We need the piece that anchors the left wall of a cable chain to a machine frame; 50,000 a year.

Measure x from the pivot toward the anchored end, y from mid-height, z outward from the cable-side face. The first link's R20 lap covers z 4.6 to 9. It has a 12.2 mm bore, z 2.4 to 7.6, in a 15.6 mm collar, and four 14° stop blocks, centred on x and y, at radii 9.8 to 17.2 mm, reaching z 2.4. It swings 0.1° to 48.5° toward +y. A pin with a 7 mm shank holds it, head on z 7.7, barbs at z 1.4.

Two crossbars, centred at x 23.2, fill y 12.5 to 20 on both sides. Their ends have 14.2 × 5.8 mm slots, hooks 7.4 mm apart (z −3 to −6, tips at y 14.2) and 5.8 mm windows (centre z −8.25).

M5 screws with 9 mm washers sit at z 6.5: at x 36 and 52 through top or bottom (y ±20), or at y ±8 through the end.

It carries 50 N along x and 2 N m at the straight stop, in oil mist.

Half of this piece is a joint and half is a bolting block. PA6-GF30, injection moulded, does both in one shot.

The joint half is a 4.4 mm lap with a 12 mm boss, a groove for the collar and four pockets that end the swing. Two lugs take the crossbars' hooks.

The block is 40 mm high, ends at x 61.5 and is 10.5 mm thick. A 5.5 mm hole at z 6.5 reaches z 9.25, so a 9 mm block would be cut open; here 1.25 mm remains.

A pocket from the outer side makes room for heads or nuts and leaves 4.5 mm walls to clamp. Its floor at z 1.3 clears a washer by 0.7 mm. The washer stands 0.5 mm proud of the outer side, which I accept to keep the block thin.

Top, bottom and end are bolting faces, so they have no draft. Three slides form them and their holes.

The screws squeeze nylon, so their torque must stay low, about 0.6 N m by estimate.

The part in build123d (millimetres):

```python
"""Fixed bracket left. Here x = 0 is the crossbars' centre, the brief's x 23.2, so the pivot is at x = -23.2; y and z are as in the brief."""

from functools import cache
from math import radians, tan
from build123d import *

PITCH = 46.4
HEIGHT = 40
INNER_WIDTH, INNER_HEIGHT = 57, 25
FOLD = 48.5  # a joint's angle at its bent stop (R56.5)
CAMBER = 0.1
DRAFT, FIT_DRAFT = 1, 0.5  # the lesser on faces that fit
CORNER_R, FACE_R = 0.6, 0.4
BAND = 9
LAP = 4.4
LAP_GAP = 0.4  # round the rim of a lap
HORN, HORN_R, HORN_TIP_R = 13.5, 2, 0.5  # the waist ends this far from each pivot
PAD_D, PAD_H = 34, 0.3
PLAY = 0.2  # of boss, pin, barbs, lug and crossbar
END_PLAY = 0.1  # of the outer lap under the pin's head, which sits on the boss
BOSS_D, BOSS_Z, COLLAR_D, LEAD_IN = 12, 7.7, 15.6, 0.3
STOPS, STOP_ANGLE, STOP_H = 4, 14, 2.2
SECTOR_R0, SECTOR_R1, SECTOR_DEPTH, SECTOR_GAP = 9.5, 17.5, 2.3, 0.3
RIB_ANGLE, RELIEF_DEPTH = 18, 2  # coring of the outer lap
WAIST_WALL, WAIST_DEPTH = 1.7, 6.6
LUG_L, LUG_W, LUG_Y0, LUG_R = 12, 7.2, 12.6, 0.8
FOOT_L = 2.5  # the lug's wide root, which locates the bar along the chain
BEAD_W, BEAD_L, BEAD_LAND, BEAD_RAMP = 8.8, 6.5, 0.6, 1.8  # the beads on the lug's sides
HOLLOW_W, CORE_W, CORE_X, CORE_H = 3.8, 2.6, 5.9, 2.7  # coring of the lug and beside it
RIDGE_W, RIDGE_L = 6.8, 5.6
RIDGE_H, RIDGE_TAPER = 2.5, 5
HEAD_D = 15
HEAD_GAP = 0.3
SHANK_D = 7
STEP_D, STEP_Z = 9, 1.6  # the recess in which the barbs catch
WINDOW_Y = 20.25
SEAT_W = 14.2
SEAT_H = 5.8
HOOK_X = 3.7
HOOK_Z = 1.7
HOOK_SLOPE = 30
HOOK_PRELOAD = 0.1  # the bead lies so much lower than the hook, less its draft, so that a bar is drawn tight
BLOCK_FROM, BLOCK_TO, BLOCK_T = 21.5, 61.5, 10.5
POCKET_L, POCKET_W, BLOCK_WALL = 33, 31, 4.5
POCKET_FLOOR = 1.3  # clears an ISO 4762 M5 head or ISO 4032 nut on its ISO 7092 washer
WEB_W = 16  # solid middle of the waist
MARK_L, MARK_W, MARK_DEPTH = 8, 16, 0.2
HOLE_D, HOLE_PITCH, HOLE_FROM_END, HOLE_SPAN = 5.5, 16, 9.5, 70  # ISO 273 clearance for M5
PIVOT = PITCH / 2
BOSS_H = BOSS_Z - LAP + SECTOR_DEPTH
HEAD_SEAT_Z = BOSS_Z - END_PLAY
LUG_Y1 = INNER_HEIGHT / 2 + SEAT_H
LUG_Y = (LUG_Y0 + LUG_Y1) / 2
HOLE_Z = (HOLE_SPAN - INNER_WIDTH) / 2
HOLE_X = BLOCK_TO - PIVOT - HOLE_FROM_END - HOLE_PITCH / 2
POCKET_X = BLOCK_TO - PIVOT - BLOCK_WALL - POCKET_L / 2


def level(z, x=0):
    """A sketch plane at height z, with its origin at x."""
    return Plane(origin=(x, 0, z))


def sectors(angle, turn, gap=0):
    """Ring sectors round a pivot, the first one centred on turn."""
    with BuildSketch() as one:
        Circle(SECTOR_R1 - gap)
        Circle(SECTOR_R0 + gap, mode=Mode.SUBTRACT)
        rays = [Vector(HEIGHT, 0).rotate(Axis.Z, turn + side * angle / 2) for side in (-1, 1)]
        Polygon((0, 0), *rays, align=None, mode=Mode.INTERSECT)
        fillet(one.vertices(), CORNER_R)
    with BuildSketch() as ring:
        with PolarLocations(0, STOPS):
            add(one.sketch)
    return ring.sketch


@cache
def cranked_plate():
    """The outer lap at +x with bore and stop blocks, the inner lap at -x with boss and pockets."""
    with BuildSketch() as waist:
        Rectangle(PITCH - 2 * HORN, HEIGHT)
        fillet(waist.vertices(), HORN_R)
        with GridLocations(PITCH, 0, 2, 1):
            Circle(HEIGHT / 2 + LAP_GAP, mode=Mode.SUBTRACT)
        fillet(waist.vertices().sort_by(lambda v: abs(v.Y))[:4], HORN_TIP_R)
    with BuildPart() as layer:
        with BuildSketch(level(BAND - LAP)):
            add(waist.sketch)
            Rectangle(PIVOT, HEIGHT, align=(Align.MIN, Align.CENTER))
            with Locations((PIVOT, 0)):
                Circle(HEIGHT / 2)
        extrude(amount=LAP)
        draft(layer.faces().sort_by(Axis.Z)[1:-1], level(BAND - LAP), DRAFT)
        fillet(layer.edges().group_by(Axis.Z)[-1], FACE_R)
    with BuildPart() as boss:
        with Locations((-PIVOT, 0, BOSS_Z - BOSS_H / 2)):
            Cone(BOSS_D / 2, BOSS_D / 2 - BOSS_H * tan(radians(FIT_DRAFT)), BOSS_H)
        chamfer(boss.faces().sort_by(Axis.Z)[-1].edges(), LEAD_IN)
    with BuildPart() as plate:
        with BuildSketch(level(LAP)):
            add(waist.sketch)
        extrude(amount=BAND - 2 * LAP)
        add(layer.part)
        add(layer.part.rotate(Axis((0, 0, BAND / 2), (0, 1, 0)), 180))

        # Outer lap: wear pad, seat of the pin's head, collar and bore, stop blocks, coring between them
        with BuildSketch(level(BAND, PIVOT)):
            Circle(PAD_D / 2)
        extrude(amount=PAD_H)
        with BuildSketch(level(HEAD_SEAT_Z, PIVOT)):
            Circle((HEAD_D + HEAD_GAP) / 2)
        extrude(amount=LAP, mode=Mode.SUBTRACT)
        with BuildSketch(level(BAND - LAP, PIVOT)):
            Circle(COLLAR_D / 2)
        extrude(amount=-STOP_H, taper=DRAFT)
        with BuildSketch(level(BAND - LAP - STOP_H, PIVOT)):
            Circle((BOSS_D + PLAY) / 2)
        extrude(amount=BAND, taper=FIT_DRAFT, mode=Mode.SUBTRACT)
        with BuildSketch(level(BAND - LAP, PIVOT)):
            add(sectors(STOP_ANGLE, 0, SECTOR_GAP))
        extrude(amount=-STOP_H, taper=DRAFT)
        with BuildSketch(level(BAND - LAP, PIVOT)):
            add(sectors(360 / STOPS - RIB_ANGLE, 180 / STOPS))
        extrude(amount=RELIEF_DEPTH, taper=DRAFT, mode=Mode.SUBTRACT)

        # Inner lap: the boss in a groove for the collar, pockets whose ends stop the blocks, step for the pin's barbs
        with BuildSketch(level(LAP, -PIVOT)):
            Circle(COLLAR_D / 2 + SECTOR_GAP)
        extrude(amount=-SECTOR_DEPTH, taper=DRAFT, mode=Mode.SUBTRACT)
        add(boss.part)
        with BuildSketch(level(LAP, -PIVOT)):
            add(sectors(STOP_ANGLE + FOLD - CAMBER, -(FOLD + CAMBER) / 2))
        extrude(amount=-SECTOR_DEPTH, taper=DRAFT, mode=Mode.SUBTRACT)
        with BuildSketch(level(0, -PIVOT)):
            Circle(STEP_D / 2)
        extrude(amount=STEP_Z, mode=Mode.SUBTRACT)
        with BuildSketch(level(STEP_Z, -PIVOT)):
            Circle((SHANK_D + PLAY) / 2)
        extrude(amount=BAND, taper=-FIT_DRAFT, mode=Mode.SUBTRACT)
    return plate.part


@cache
def lugs():
    """The two hollow lugs for the crossbars: a foot, beads for a bar's hooks, and the ridge that stands in its window."""
    under = INNER_HEIGHT / 2 + HOOK_Z - HOOK_PRELOAD
    edge = under + (BEAD_W / 2 - HOOK_X) * tan(radians(HOOK_SLOPE))
    root = under - LUG_R * tan(radians(HOOK_SLOPE))
    with BuildPart() as pair:
        for width, length in ((LUG_W, LUG_L), (SEAT_W - PLAY, FOOT_L)):
            with BuildSketch(), Locations((0, LUG_Y)):
                RectangleRounded(width, LUG_Y1 - LUG_Y0, LUG_R)
            extrude(amount=-length, taper=FIT_DRAFT)

        # The beads stop short of the ridge's far end, so that a screwdriver in the window has room between lug and arm
        with BuildSketch():
            side = [(HOOK_X - LUG_R, root), (BEAD_W / 2, edge), (BEAD_W / 2, edge + BEAD_LAND), (LUG_W / 2 - PLAY, edge + BEAD_LAND + BEAD_RAMP)]
            Polygon(*side, *((-x, y) for x, y in reversed(side)), align=None)
        extrude(amount=-BEAD_L, taper=FIT_DRAFT)
        with BuildSketch(Plane.ZX.offset(HEIGHT / 2 - RIDGE_H)):
            with Locations((WINDOW_Y - INNER_WIDTH / 2, 0)):
                Rectangle(RIDGE_L, RIDGE_W)
        extrude(amount=RIDGE_H, taper=RIDGE_TAPER)
        with BuildSketch(), Locations((0, LUG_Y)):
            RectangleRounded(HOLLOW_W, CORE_H, CORNER_R)
            with GridLocations(2 * CORE_X, 0, 2, 1):
                RectangleRounded(CORE_W, CORE_H, FACE_R)
        extrude(amount=-LUG_L, taper=-FIT_DRAFT, mode=Mode.SUBTRACT)
        mirror(about=Plane.XZ)
    return pair.part


def waist_coring(way=0):
    """Hollows in the waist, open to the cable side; in a bracket they keep clear of the pocket toward way."""
    with BuildPart() as hollows:
        with BuildSketch() as plan:
            Rectangle(PITCH - 2 * HORN, 2 * LUG_Y0)
            with GridLocations(PITCH, 0, 2, 1):
                Circle(HEIGHT / 2 + LAP_GAP + WAIST_WALL, mode=Mode.SUBTRACT)
            fillet(plan.vertices(), CORNER_R)
            with GridLocations(2 * CORE_X, 2 * LUG_Y, 2, 2):
                RectangleRounded(CORE_W, CORE_H, FACE_R)
            if way:
                Rectangle(PITCH, WEB_W, mode=Mode.SUBTRACT)
                with Locations((way * POCKET_X, 0)):
                    Rectangle(POCKET_L + 2 * WAIST_WALL, HEIGHT, mode=Mode.SUBTRACT)
            else:
                with GridLocations(0, 2 * LUG_Y, 1, 2):
                    RectangleRounded(HOLLOW_W, CORE_H, CORNER_R)
        extrude(amount=WAIST_DEPTH)
    return [hollow.draft(hollow.faces().sort_by(Axis.Z)[1:-1], Plane.XY, DRAFT) for hollow in hollows.solids()]


def pocket(way):
    """The room for screw heads and nuts in a bracket's block."""
    with BuildPart() as room:
        with BuildSketch(level(BLOCK_T, way * POCKET_X)):
            RectangleRounded(POCKET_L, POCKET_W, FACE_R)
        extrude(amount=POCKET_FLOOR - BLOCK_T)
        draft(room.faces().sort_by(Axis.Z)[1:-1], level(BLOCK_T), -FIT_DRAFT)
    return room.part


way = 1

with BuildPart() as part:
    add(cranked_plate())
    split(bisect_by=Plane.YZ, keep=Keep.BOTTOM if way > 0 else Keep.TOP)

    # Top, bottom and end of the block are bolting faces: flat, without draft
    with BuildSketch(level(0, way * ((BLOCK_FROM + BLOCK_TO) / 2 - PIVOT))):
        RectangleRounded(BLOCK_TO - BLOCK_FROM, HEIGHT, CORNER_R)
    extrude(amount=BLOCK_T)
    fillet(part.faces().sort_by(Axis.Z)[-1].edges(), FACE_R)
    add(pocket(way), mode=Mode.SUBTRACT)
    if way > 0:
        with Locations((POCKET_X, 0, POCKET_FLOOR)):
            Box(MARK_L, MARK_W, 2 * MARK_DEPTH, mode=Mode.SUBTRACT)

    # Screw holes in top, end and bottom
    with BuildSketch(Plane.ZX):
        with Locations((HOLE_Z, way * HOLE_X)), GridLocations(0, HOLE_PITCH, 1, 2):
            Circle(HOLE_D / 2)
    extrude(amount=HEIGHT, both=True, mode=Mode.SUBTRACT)
    with BuildSketch(Plane.YZ.offset(way * POCKET_X)):
        with Locations((0, HOLE_Z)), GridLocations(HOLE_PITCH, 0, 2, 1):
            Circle(HOLE_D / 2)
    extrude(amount=way * POCKET_L, mode=Mode.SUBTRACT)
    add(waist_coring(way), mode=Mode.SUBTRACT)
    add(lugs())

result = part.part
```
